- Job: inner wall of an open equipment bay in each flank of a driverless carrier. Behind it a wheel rocker swings.
- Datum: front lower corner, seen from the side; first number rearward, second up, in mm.
- It is welded to two cross plates 424 apart and to a floor plate. A top plate lies 425 above the floor plate.
- A scanner bracket hangs from two M5 screws at (25, 219) and (85, 219). It weighs about 1.6 kg with its scanner and reaches 159 out.
- On the right side only, a 0.6 kg horn takes four M5 screws on a 150 circle about (240, 170), at 45 degrees to the edges.
- Cables pass in grommets for 40 mm holes at (280, 28) and (155, 329).
- A stop lug is welded to the face toward the rocker at (110, 239 to 254). It takes up to 0.5 kN upward when the carrier is hoisted.
- Indoor air with glass dust.
- 300 a year.

The wall is welded along its bottom and both ends, so it is well held and its loads are small. What it needs is thread depth and a flat face. I use 6 mm S235 plate, 424 x 425, laser cut. An M5 thread gets more than seven turns in it, so no weld nuts are needed behind the wall, where the rocker moves.

The horn is fitted on one side only, but both walls get its four holes. The hole pattern is then the same left and right, and one part serves both bays.

The lower cable hole leaves 8 mm of plate under it, which is enough because that edge is welded to the floor plate. The M5 holes are drilled and tapped in a jig. The wall is powder coated with the chassis, with its threads masked.

CAD program (build123d, mm):

```python
"""Bay wall. x points rearward and y up, as in the brief, but the origin is the carrier's: the brief's datum corner lies at (-780, 56)."""

import math
from build123d import *

HALF_W = 690
TOP = 490
HOOD_T = 3
BAY_FRONT = -780
PAN_Z = 52
PAN_T = 4
FLOOR = PAN_Z + PAN_T
WALL_T = 6
FRAME_TOP = TOP - HOOD_T
WALL_TOP = FRAME_TOP - WALL_T
BAY_END = -356
NOSE_WAY_D = 40
CHARGE_WAY = (-500, 84)
BAY_WAY = (-625, 385)
BAY_SCANNER_AT = (HALF_W, -725)
SCANNER_BRACKET_Z = 243
SCANNER_BRACKET_SCREWS = [(-30, 32), (30, 32)]
HORN_AT = (-540, 226)
HORN_PCD = 150
CUT = Mode.SUBTRACT


def polar(r, degrees, about=(0, 0)):
    return about[0] + r * math.cos(math.radians(degrees)), about[1] + r * math.sin(math.radians(degrees))


def circle_of(pcd, count, start=0, about=(0, 0)):
    return [polar(pcd / 2, start + 360 * k / count, about) for k in range(count)]


def about(centres, pattern):
    """The pattern repeated round each centre."""
    return [(cx + x, cy + y) for cx, cy in centres for x, y in pattern]


def holes(points, d):
    with Locations(*points):
        Circle(d / 2, mode=CUT)


def window(u0, v0, u1, v1, r=20, mode=CUT):
    with Locations(((u0 + u1) / 2, (v0 + v1) / 2)):
        if r:
            RectangleRounded(abs(u1 - u0), abs(v1 - v0), r, mode=mode)
        else:
            Rectangle(abs(u1 - u0), abs(v1 - v0), mode=mode)


HORN_SCREWS = circle_of(HORN_PCD, 4, 45)

with BuildPart() as wall:
    with BuildSketch():
        window(BAY_FRONT, FLOOR, BAY_END, WALL_TOP, 0, Mode.ADD)
        holes(about([HORN_AT], HORN_SCREWS) + about([(BAY_SCANNER_AT[1], SCANNER_BRACKET_Z)], SCANNER_BRACKET_SCREWS), 5)
        holes([CHARGE_WAY, BAY_WAY], NOSE_WAY_D)
    extrude(amount=WALL_T)

result = wall.part
```
